Sixty times a year, a turning stage figure needs the top of the bridge that holds its vertical spindle. The part is welded onto two upright legs, each 101.6 mm wide and 6 mm thick, with outer faces 406.4 mm apart.

Midway between the legs, two 95 mm square flange bearings are clamped to it, one above and one below. They share four M10 bolts on a 70 mm square. A centring ring of 74.55 mm diameter passes through it into both housings and must line up with a pilot hole in the base below. The part carries about 14 kg of dressed figure, and an 82 N m tilting moment, in any direction, when someone pushes the head. It works indoors.

The tilting moment sets the thickness. Each half of the bridge takes about 41 N m. Bent across a 101.6 × 6 mm section, that gives 41,000 / 610 = 67 MPa. Twisted, it gives about 34 MPa in shear. S235 bears both.

The plate is laser-cut at 406.4 × 101.6 mm to match the legs. Its centre hole is cut undersize and bored to 74.6 mm once the base is welded, in line with the pilot hole below. Boring it earlier would let weld distortion move the bearing axis.

The four bolt holes are 11 mm, so the ring locates the housings rather than the bolts. Between the bore and each bolt hole 6.7 mm of steel remains, and the clamped housings stiffen that area from both sides.

CAD program (CadQuery, mm):

```python
"""Upper plate."""

import cadquery as cq

PLATE = 6
M10_CLEAR = 11
BASE = 406.4
BRIDGE_W = 101.6
FLANGE_E = 70
FLANGE_RECESS = 74.6


def flat_plate(length, width, thickness, holes=()):
    """A rectangular plate on z = 0. holes: (diameter, places)."""
    plate = cq.Workplane("XY").rect(length, width)
    for d, places in holes:
        plate = plate.pushPoints(places).circle(d / 2)
    return plate.extrude(thickness)


def corners(x, y):
    return [(i * x / 2, k * y / 2) for i in (-1, 1) for k in (-1, 1)]


bore = FLANGE_RECESS

result = flat_plate(BASE, BRIDGE_W, PLATE, [(M10_CLEAR, corners(FLANGE_E, FLANGE_E)), (bore, [(0, 0)])])
```
